In each 508 mm wide section of an indoor motor control centre, two upright rails need a cross member near the floor. The same member is the ledge on which a sheet-metal ladder stands, and the ladder carries one side of the plug-in units.

Sizes in mm: x from the section's left side, y from its front, z from its base.
- Rails: front faces at y 186, x 2–27 and 481–506. Each has a thread for one No. 10 screw, 16 from the section's side, z 137.
- Ladder: a 2 mm sheet on edge at x 388–390, its lower edge at z 152.4, from y 158 back to the rails' plane.
- Load from the ladder: up to 300 N downward.
- The cable wireway below must stay open: nothing under z 120 and nothing ahead of y 158.
- 2,000 a year.

With only two screws and one ledge to provide, a plain angle does the job: 2 mm DC01, laser-cut, bent once and painted. It is 494 mm long and laps each rail by 20 mm.

The upright leg lies on the rails and is 26 mm deep. It ends at z 126.4, out of the wireway. From its top a 22 mm flange runs forward at z 152.4, and the ladder's edge stands on it.

The ladder presses near the right-hand rail, 373 mm from one screw and 103 from the other. The bending moment is 300 × 373 × 103 / 476 = 24,200 N·mm. On the angle's section modulus of about 340 mm³ that would make some 70 MPa if the angle were held from bending sideways. Between its screws it is free to, so both axes count: its second moments are 6,060 mm⁴ about the level axis and 4,010 about the upright one, and its product moment is 3,090. At the leg's lower edge, 18.0 mm below the centroid and 3.9 behind it, the stress is 24,200 × (4,010 × 18.0 − 3,090 × 3.9) / (6,060 × 4,010 − 3,090²), or some 100 MPa. DC01 bears that too, as its yield point can be taken as at least 140 MPa.

The two screw holes are 5.5 mm, free for a No. 10 thread.

The part in FreeCAD (millimetres):

```python
"""Bottom tie. Joins the feet of the two rails; the ladder stands on its flange.

The origin is at x 254, y 186, z 152.4 of the brief: mid-section, on the rails' front faces, at the ladder's lower edge.
"""

from math import sqrt

import FreeCAD as App
import Part
from FreeCAD import Vector

WIDTH = 508
CENTRE = WIDTH / 2
WIREWAY = 152.4  # height of the top and bottom wireways
SHEET = 2
CLEAR_10 = 5.5
RAIL_HOLE_X = 16
BAFFLE_WIDTH = 494
TIE_HEIGHT, TIE_FLANGE, TIE_SCREW_Z = 26, 22, 137


def both(x):
    """A distance from either side of a section."""
    return x, WIDTH - x


def at_x(x, y, z):
    """The point (y, z) of the section at x; not used below."""
    return Vector(x, y, z)


def section(x):
    """Section of the bent sheet at x; the inside radius is one thickness."""
    t = SHEET
    bend = -2 * t  # y and z of the bend's axis
    outer = bend + 2 * t / sqrt(2)
    inner = bend + t / sqrt(2)

    a = Vector(x, -TIE_FLANGE, 0)
    b = Vector(x, bend, 0)
    c = Vector(x, 0, bend)
    d = Vector(x, 0, -TIE_HEIGHT)
    e = Vector(x, -t, -TIE_HEIGHT)
    f = Vector(x, -t, bend)
    g = Vector(x, bend, -t)
    h = Vector(x, -TIE_FLANGE, -t)
    edges = [
        Part.LineSegment(a, b),
        Part.Arc(b, Vector(x, outer, outer), c),
        Part.LineSegment(c, d),
        Part.LineSegment(d, e),
        Part.LineSegment(e, f),
        Part.Arc(f, Vector(x, inner, inner), g),
        Part.LineSegment(g, h),
        Part.LineSegment(h, a),
    ]
    return Part.Face(Part.Wire([edge.toShape() for edge in edges]))


tie = section(-BAFFLE_WIDTH / 2).extrude(Vector(BAFFLE_WIDTH, 0, 0))
for x in both(RAIL_HOLE_X):
    place = Vector(x - CENTRE, 1, TIE_SCREW_Z - WIREWAY)
    tie = tie.cut(Part.makeCylinder(CLEAR_10 / 2, SHEET + 2, place, Vector(0, -1, 0)))

result = tie
Part.show(result)
```
